A solenoid valve bolts to the side of a pneumatic actuator through an adapter. Datum: centre of the adapter's back face, x to the right, y up, seen from the valve.

- Valve side, NAMUR pattern: 1/4-18 NPT ports at (±12, 0); M5 threads at (-12, 16), (0, 16), (0, -16) and (12, -16). The valve needs a flat face, with nothing standing out.
- Actuator side: air holes up to 8 mm at (±12, 0), each sealed by a 16 x 2 O-ring; M5 threads at (±28, 10) for socket screws, 20 mm long with 8.5 x 5 mm heads.
- The actuator is flat only from y = -16 to y = 26. Below that its barrel bulges out, by 4 mm at y = -24.
- Air at up to 8 bar, outdoors, -20 to +80 C.
- Yearly need: 2,000.

The NAMUR holes fix the height: with threads 16 mm above and below centre, 48 mm leaves 5.5 mm of metal outside them. That runs past the actuator's flat, so the lower back edge is bevelled, 4.5 mm deep over 8 mm, and clears the barrel.

The fixing screws lie outside the valve's pattern at x = ±28, which sets the length at 72 mm. Their heads sink 5.5 mm, so the valve sits on a clean face.

At 16 mm thick, the block lets the taper threads run right through, so port and air hole are one straight bore. Behind each port a recess 20 mm across and 1.5 mm deep squeezes the O-ring's 2 mm cord by a quarter.

I saw it from bevelled 6063-T6 bar, so the clearance costs no milling, then mill it from both faces and anodise it for outdoor use. The ports are tapped to gauge depth, as a taper thread seals only at the right size.

The part in OpenSCAD (millimetres):

```openscad
// Port block.

$fn = 96;

PITCH = 0.8;  // M5 thread
M5_THREAD = 8;
M5_DRILL = 10.5;
BLOCK_L = 72;
BLOCK_H = 48;
BLOCK_T = 16;
BLOCK_BEVEL = [4.5, 8];  // clears the barrel
PORT_SPACING = 24;
PORT_D = 13.7;  // 1/4-18 NPT
PORT_TAPER = 1 / 16;
PORT_SINK_D = 14.5;
NAMUR_RISE = 16;
BLOCK_SCREW_X = 28;
BLOCK_SCREW_RISE = 10;
BLOCK_CLEAR_D = 5.5;
BLOCK_SINK_D = 10;
BLOCK_SINK = 5.5;
BLOCK_RECESS_D = 20;
BLOCK_RECESS = 1.5;
PORTS = [for (s = [-1, 1]) [s * PORT_SPACING / 2, 0]];
NAMUR_HOLES = [[-PORT_SPACING / 2, NAMUR_RISE], [0, NAMUR_RISE], [0, -NAMUR_RISE], [PORT_SPACING / 2, -NAMUR_RISE]];
BLOCK_SCREWS = [for (s = [-1, 1]) [s * BLOCK_SCREW_X, BLOCK_SCREW_RISE]];
eps = 0.01;

function tap_drill(d) = round((d - PITCH - 0.01) * 10) / 10;

// The room of a flat-bottomed hole, from z = 0 down.
module drilled(d, depth) {
    translate([0, 0, -depth])
        cylinder(d = d, h = depth + eps);
}

// The room of a blind tapped hole, from z = 0 down.
module tapped(d, thread, depth) {
    drilled(tap_drill(d), depth);
    drilled(d, thread);
}

// The room of a counterbored screw, from z = 0 down through the block.
module screw_hole() {
    drilled(BLOCK_CLEAR_D, BLOCK_T + eps);
    drilled(BLOCK_SINK_D, BLOCK_SINK);
}

// The port block's bar, as (y, z) points: its back lies at z = 0.
module block_section() {
    polygon([
        [BLOCK_BEVEL[1] - BLOCK_H / 2, 0],
        [BLOCK_H / 2, 0],
        [BLOCK_H / 2, BLOCK_T],
        [-BLOCK_H / 2, BLOCK_T],
        [-BLOCK_H / 2, BLOCK_BEVEL[0]]
    ]);
}

// The room of a countersunk 1/4-18 NPT port, at the major diameter of its taper, from z = 0 down through the block.
module pipe_port() {
    sink = (PORT_SINK_D - PORT_D) / 2;
    rotate_extrude()
        polygon([
            [0, eps],
            [PORT_SINK_D / 2, eps],
            [PORT_SINK_D / 2, 0],
            [PORT_D / 2, -sink],
            [(PORT_D - (BLOCK_T - sink) * PORT_TAPER) / 2, -BLOCK_T],
            [0, -BLOCK_T]
        ]);
}

difference() {
    rotate([90, 0, 90])
        linear_extrude(BLOCK_L, center = true)
            block_section();

    translate([0, 0, BLOCK_T]) {
        for (p = PORTS) translate(p) pipe_port();
        for (p = NAMUR_HOLES) translate(p) tapped(5, M5_THREAD, M5_DRILL - 1);
        for (p = BLOCK_SCREWS) translate(p) screw_hole();
    }

    for (p = PORTS)
        translate([p[0], p[1], -eps])
            cylinder(d = BLOCK_RECESS_D, h = BLOCK_RECESS + eps);
}
```
